Wheel centre for a hand-built toy car; the same part serves front and rear. Depths count inward from the wheel's outer side.
- **Axle:** cross-shaped, 7.8 mm over ribs 2 mm thick. It comes from the inner side and ends 2.5 mm deep in front wheels and 3.5 mm in rear ones. A child pushes the wheel on and off with 15 to 40 N.
- **Soft tyre:** its opening is 28.6 mm, with a groove 0.3 mm deep at 1.6 mm. Its web begins at 4.2 mm, is 1.6 mm thick and has three 5.7 mm holes on a 20 mm circle. Its central cup is 12.9 mm wide and 9 mm deep.
- **Load:** up to 20 N on one wheel from a leaning hand, and 9 mN m of drive.
- 200,000 a year.

A plain cross-shaped hole in a solid boss would be stiff, so its push force would swing with every hundredth of a millimetre. Here four angle-shaped ribs, 1 mm thick, form the bore. They pinch only the flanks of the axle's ribs, by 0.02 mm, with open windows behind them. I estimate 35 N, to be tested.

The bore is 6 mm long, and the face is dished 3 mm so that the axle's end stays inside the wheel.

The 29 mm rim stretches the tyre by 0.4 mm, and a 0.3 mm bead snaps into its groove. Three tubes pass through the tyre's web and drive it, so the torque doesn't rely on rim friction. Their 4 mm bores leave walls of about 0.9 mm, which mould without sinks. ABS is stiff enough for the rim and has some spring for the ribs.

CAD program (build123d, mm):

```python
"""Hub. A dished face with a cross bore between four angle ribs; z = 0 is the wheel's outer side."""

from build123d import *

LEAD = 0.3  # lead-in of holes, pegs and shafts
DRAFT = 0.55
AXLE_D, AXLE_RIB, AXLE_BLEND = 7.8, 2, 0.8
AXLE_GRIP, RIB_PLAY = 0.02, 0.06  # gears and sleeves grip only the tips of an axle's ribs, hubs only their flanks
HUB_BEAD, HUB_RAMP = 0.3, 0.4  # a bead round the rim keeps the tyre on
HUB_D, HUB_DISH, HUB_WALL = 29, 3, 1.2
HUB_STEP_R, HUB_STEP = 12.6, 1.6
HUB_EYE_D = 10.8
HUB_BOSS_D, HUB_BOSS_L = 13, 6
HUB_HOLES, HUB_HOLE_R, HUB_HOLE_D, HUB_TUBE_D, HUB_TUBE_L = 3, 10, 4, 5.8, 2
HUB_RIB, HUB_BEND = 1, 1.4  # angle ribs that form the cross bore, and the radius of their corner
HUB_MARK_H = 0.25  # round pads between the holes
LOW = (Align.CENTER, Align.CENTER, Align.MIN)
HIGH = (Align.CENTER, Align.CENTER, Align.MAX)


def turned(*outline):
    """A body of revolution about z from (radius, z) corners."""
    with BuildPart() as body:
        with BuildSketch(Plane.XZ):
            Polygon(*outline, align=None)
        revolve(axis=Axis.Z)
    return body.part


def sunk(sketch, thickness, depth, draft=DRAFT):
    """Drafted pockets, sunk into the top and the bottom face alike."""
    with BuildPart() as pockets:
        with BuildSketch(Plane.XY.offset(-thickness / 2)):
            add(sketch)
        extrude(amount=depth, taper=draft)
        mirror(about=Plane.XY)
    return pockets.part


def cross(across, rib, blend=0):
    """The section of a cross axle, with a blend between its ribs."""
    with BuildSketch() as section:
        Rectangle(across, rib)
        Rectangle(rib, across)
        Circle(across / 2, mode=Mode.INTERSECT)
        if blend:
            fillet(section.vertices().sort_by_distance((0, 0, 0))[:4], blend)
    return section.sketch


def cross_bore(start, end, across=AXLE_D - AXLE_GRIP, rib=AXLE_RIB + RIB_PLAY, blend=AXLE_BLEND + 0.1):
    with BuildPart() as bore:
        with BuildSketch(Plane.XY.offset(start)):
            add(cross(across, rib, blend))
        extrude(amount=end - start)
    return bore.part


def cross_lead_in():
    """A shallow countersink at the mouth of a cross bore at z = 0; the bore runs along +z."""
    return turned((0, 0), (AXLE_D / 2 - 1, 0), (AXLE_RIB / 2, 2 * LEAD), (0, 2 * LEAD))


HUB_BACK, HUB_FOOT = -HUB_DISH - HUB_WALL, -HUB_DISH - HUB_BOSS_L


def hub_windows():
    """The four quarters of the hub's eye, between the angle ribs."""
    with BuildSketch() as windows:
        Circle(HUB_EYE_D / 2)
        add(cross(2 * HUB_EYE_D, AXLE_RIB + 2 * HUB_RIB, HUB_BEND - HUB_RIB), mode=Mode.SUBTRACT)
    return windows.sketch


def rim_bead(r):
    """Corners of the bead round the hub's rim, and of its groove in the tyre, from the back outward."""
    return [(r + height, k * HUB_RAMP - HUB_STEP) for k, height in ((-2, 0), (-1, HUB_BEAD), (1, HUB_BEAD), (2, 0))]


rim, boss, tube = HUB_D / 2, HUB_BOSS_D / 2, HUB_TUBE_D / 2
with BuildPart() as hub:
    with BuildSketch(Plane.XZ) as section:
        Polygon((0, HUB_FOOT), (boss - 0.1 - LEAD, HUB_FOOT), (boss - 0.1, HUB_FOOT + LEAD), (boss, HUB_BACK), (rim - 0.1, HUB_BACK), *rim_bead(rim), (rim, 0), (rim - 1, 0), (rim - HUB_WALL, -HUB_STEP),
                (HUB_STEP_R + 0.2, -HUB_STEP), (HUB_STEP_R, -HUB_DISH), (0, -HUB_DISH), align=None)
        fillet(section.vertices().group_by(Axis.Y)[-1], 0.4)
    revolve(axis=Axis.Z)
    with Locations((0, 0, HUB_BACK)), PolarLocations(HUB_HOLE_R, HUB_HOLES):
        add(turned((0, 0), (tube, 0), (tube - 0.05, LEAD - HUB_TUBE_L), (tube - 0.05 - LEAD, -HUB_TUBE_L), (0, -HUB_TUBE_L)))
    with Locations((0, 0, -HUB_DISH)), PolarLocations(HUB_HOLE_R, HUB_HOLES):
        Cone(HUB_HOLE_D / 2 - 0.05, HUB_HOLE_D / 2, HUB_WALL + HUB_TUBE_L, align=HIGH, mode=Mode.SUBTRACT)
    with Locations((0, 0, -HUB_DISH)), PolarLocations(HUB_HOLE_R, HUB_HOLES, 180 / HUB_HOLES):
        Cylinder(HUB_HOLE_D / 2, HUB_MARK_H, align=LOW)
    add(cross_bore(HUB_FOOT, -HUB_DISH, HUB_EYE_D, AXLE_RIB - AXLE_GRIP, HUB_BEND), mode=Mode.SUBTRACT)
    with Locations((0, 0, HUB_FOOT)):
        add(cross_lead_in(), mode=Mode.SUBTRACT)
    with Locations((0, 0, (HUB_FOOT - HUB_DISH) / 2)):
        add(sunk(hub_windows(), HUB_BOSS_L, HUB_BOSS_L / 2), mode=Mode.SUBTRACT)

result = hub.part
```
